Cleaned air leaves our robot through a grille in the wall behind its lidar. There is one grille on each side, and I want one part for both, turned upside down for the other side; that makes 400 a year.

Measure along the wall from its front corner, and backward from its visible face. The wall is 1.5 mm sheet and 28 mm high, between a deck below and a thin roof plate above. Its opening is 184.6 × 22.6 mm with corners of 1 mm radius, centred in height, and starts at 13.7 mm. An air hood begins 12.3 mm behind the visible face and delivers 35 m³/h. Deck and roof have screw holes at 12 and 210 mm, 6.5 mm behind the face, and the roof must be held up there. The wall has a 3.9 mm hole at 226 mm, half-way up, by which it needs holding.

The air should leave at under 6 m/s. Expect disinfectant wipes and peroxide fog.

This piece is a grille, a spacer for the roof and an anchor for the wall. Sintered PA12 makes all that in one piece, with no mould.

The body is 226 mm long, 28 high and 10 deep, and stands behind the wall. A raised face of 184 × 22 mm fills the opening flush, with 0.3 mm of gap along each side. Its corners are rounded to 1 mm like the opening's, as sharp ones would clear those by only 0.01 mm, which paint or the spread of sintering uses up. Four slots of 174 × 3.2 mm, less the three ribs that cross them, give 2150 mm², so 35 m³/h leaves at 4.5 m/s. The back is hollowed out behind them, which leaves a front 3.5 mm thick.

The ends stay solid. Upright 4.5 mm holes at 12 and 210 mm let long screws clamp roof, grille and deck together, and a 2.6 mm pilot hole at 226 mm takes the wall's tapping screw. Everything is symmetrical about half height, so the part also fits the other side.

The bars between the slots are only 1.8 mm high. With no rib over 174 mm, a fingertip could bend them, and so could a wipe. Three upright ribs therefore cross the slots, evenly spaced, 2 mm wide and as thick as the front, and cut the free span to 42 mm. They take 77 mm² of open area, which we can spare, as 35 m³/h at 6 m/s needs only 1620 mm².

The part in build123d (millimetres):

```python
"""Slot grille."""

from functools import cache
from build123d import *

SLOT_H = 28
SHEET = 1.5  # thickness of the wall
GRILLE_FROM, GRILLE_L, GRILLE_T = 14, 184, 10
GRILLE_RIB = 2  # width of the three ribs that keep the bars from bending
CLEAR = {3: 3.4, 4: 4.5, 5: 5.5, 6: 6.6, 8: 9}
PILOT = 2.6
ON = (Align.CENTER, Align.CENTER, Align.MIN)


def looking(point, way, x=None):
    """+z points this way."""
    return Location(Plane(origin=point, x_dir=x, z_dir=way))


GRILLE_HOLES = [(GRILLE_FROM - 2, SHEET + GRILLE_T / 2), (GRILLE_FROM + GRILLE_L + 12, SHEET + GRILLE_T / 2)]
WALL_SCREW = GRILLE_FROM + GRILLE_L + 28


@cache
def make_slot_grille():
    first, last = GRILLE_FROM - 8, WALL_SCREW + 6
    pitch = (GRILLE_L - 10 + GRILLE_RIB) / 4  # from rib to rib
    with BuildPart() as grille:
        with Locations(((first + last) / 2, SHEET + GRILLE_T / 2)):
            Box(last - first, GRILLE_T, SLOT_H, align=ON)
        with BuildSketch(Plane.XZ):
            with Locations((GRILLE_FROM + GRILLE_L / 2, SLOT_H / 2)):
                RectangleRounded(GRILLE_L, SLOT_H - 6, 1)  # its corners follow the opening's
        extrude(amount=-SHEET)
        with Locations(*[(GRILLE_FROM + GRILLE_L / 2 + (n - 1.5) * pitch, 0, SLOT_H / 2 + (k - 1.5) * 5) for n in range(4) for k in range(4)]):
            Box(pitch - GRILLE_RIB, 30, 3.2, mode=Mode.SUBTRACT)  # the cleaned air leaves here
        with Locations((GRILLE_FROM + GRILLE_L / 2, SHEET + GRILLE_T, SLOT_H / 2)):
            Box(GRILLE_L - 10, 2 * GRILLE_T - 4, SLOT_H - 4, mode=Mode.SUBTRACT)
        with Locations(*GRILLE_HOLES):
            Hole(CLEAR[4] / 2)
        with Locations(looking((WALL_SCREW, 0, SLOT_H / 2), (0, -1, 0))):
            Hole(PILOT / 2, 20)
    return grille.part


result = make_slot_grille()
```
